A robot's base is a narrow steel box. Two upright side plates stand with their inner faces 100 mm apart, between a foot plate and a top plate whose facing surfaces are 318 mm apart. Design the cross-piece that keeps the side plates parallel and stops the box from leaning sideways.

Two are fitted, 135 mm either side of the foot's middle. The side plates are 5 mm thick and run on at least 25 mm past that line. Foot and top are solid there for at least 10 mm either side of that line. When both robot arms brake together they push the box sideways with 1.2 kN. They do so up to 1.4 m in front of the foot's middle, which also twists the box, so take 3.7 kN for each cross-piece. Nothing has to pass through it. The base stands indoors and is painted as one piece. We need 600 a year.

The neighbours set the outline, 100 x 318 mm, so what is left to choose is the plate and how much of it to remove. I use 5 mm S235, laser-cut flat and welded along all four edges. The cut edges also locate the side plates for welding.

An upright slot, 180 x 44 mm, takes out 0.3 kg and leaves a 28 mm strip along each side. The twist is 1200 x 1.4 = 1680 N m. In a closed box the two cross-pieces take half of it, 840 N m over the 270 mm between them, or 3.1 kN each. With 600 N from the push itself the front one carries 3.7 kN, and each of its strips 1850 N. Over half the slot's length that is 1850 x 0.09 = 167 N m. A bare 5 x 28 mm strip would see about 255 MPa, more than the steel's 235 MPa, but the side plate is welded along it and bends with it. With 50 mm of that plate the section modulus is about 1390 mm³ and the stress about 120 MPa, half of what the steel bears. So the welds along the strips must run their full length. The slot's ends are round, so no sharp corner starts a crack. The piece is the same either way round, and the welder can't fit it wrongly.

The part in CadQuery (millimetres):

```python
"""Base web."""

import cadquery as cq

BASE_H = 318
BASE_GAP = 100
BASE_T = 5

result = (
    cq.Workplane("XY")
    .box(BASE_GAP, BASE_T, BASE_H, centered=(True, True, False))
    .cut(
        cq.Workplane("XZ")
        .center(0, BASE_H / 2)
        .slot2D(180, 44, 90)
        .extrude(BASE_T, both=True)
    )
)
```
